A stack of microplates rests on four small catches, one near each end of both short walls of its magazine. A plate pushed up from below must move them aside, and they must drop back under it. Design the catch: 1,200 a year.

Datum is its pivot, a fixed 3 mm pin; x points toward the plates. The resting plate's underside is 8 mm above the pivot, and its edge lies between 6.4 and 7.1 mm from it. A 3 mm rod, parallel to the pin and 7 mm below it, joins two catches, which must turn as one with it. A light spring acts on the rod. A wall 3 mm behind the pivot can serve as a stop. The pocket's ceiling is 10.8 mm above the pivot. Along the pin there is 11 mm, of which the spring takes 2.5.

If only two catches carry, each sees 15 N.

The outline does all the work here, so I cut it flat from 3 mm stainless 304, tumble it and ream two holes.

The tip reaches 8.2 mm from the pivot, at least 1 mm under the plate in its worst position, and ends in a flat top 8 mm up. Its underside slopes steeply back to the pivot, so a rising plate's edge swings it outward. After 26° the tip meets the ceiling; by then it has drawn back to about 4.3 mm, clear of every plate.

Load on the tip turns the tail outward. The tail's boss has a 3 mm radius and so lands on the wall behind, and the spring carries none of the stack. Even where the arm is only 4 mm deep, 15 × 8 / (3 × 4² / 6) gives 15 MPa.

The pivot hole is 3.05 mm and turns freely. The tail's is 2.98 mm and is pressed onto the rod, which keeps both catches in line.

The model, in FreeCAD:

```python
"""Pawl."""

import FreeCAD as App
import Part
from FreeCAD import Vector

HEAVY = 3
SLIP_BORE = 3.05
SEAT = {3: 2.98, 4: 3.98, 8: 7.97, 16: 15.99}  # reamed or bored for what is pressed in
LATCH_TIP = (8.2, 8)
LATCH_TAIL = 7
PAWL_BOSS = 3


def make_pawl():  # x points into the cassette from its pivot
    reach, rise = LATCH_TIP
    pivot = Vector(0, 0, -HEAVY / 2)
    tail = Vector(0, -LATCH_TAIL, -HEAVY / 2)

    points = [(-2.7, -LATCH_TAIL), (2.7, -LATCH_TAIL), (2.7, -0.7), (reach, rise - 1), (reach, rise), (reach - 4.5, rise), (-2.2, 1.6), (-2.7, 0)]
    outline = Part.makePolygon([Vector(x, y, -HEAVY / 2) for x, y in points + points[:1]])
    body = Part.Face(outline).extrude(Vector(0, 0, HEAVY))

    pawl = body.multiFuse([
        Part.makeCylinder(PAWL_BOSS, HEAVY, tail),
        Part.makeCylinder(PAWL_BOSS - 0.2, HEAVY, pivot),
    ]).removeSplitter()

    pawl = pawl.cut(Part.makeCylinder(SLIP_BORE / 2, HEAVY, pivot))
    pawl = pawl.cut(Part.makeCylinder(SEAT[3] / 2, HEAVY, tail))
    return pawl


result = make_pawl()
Part.show(result)
```
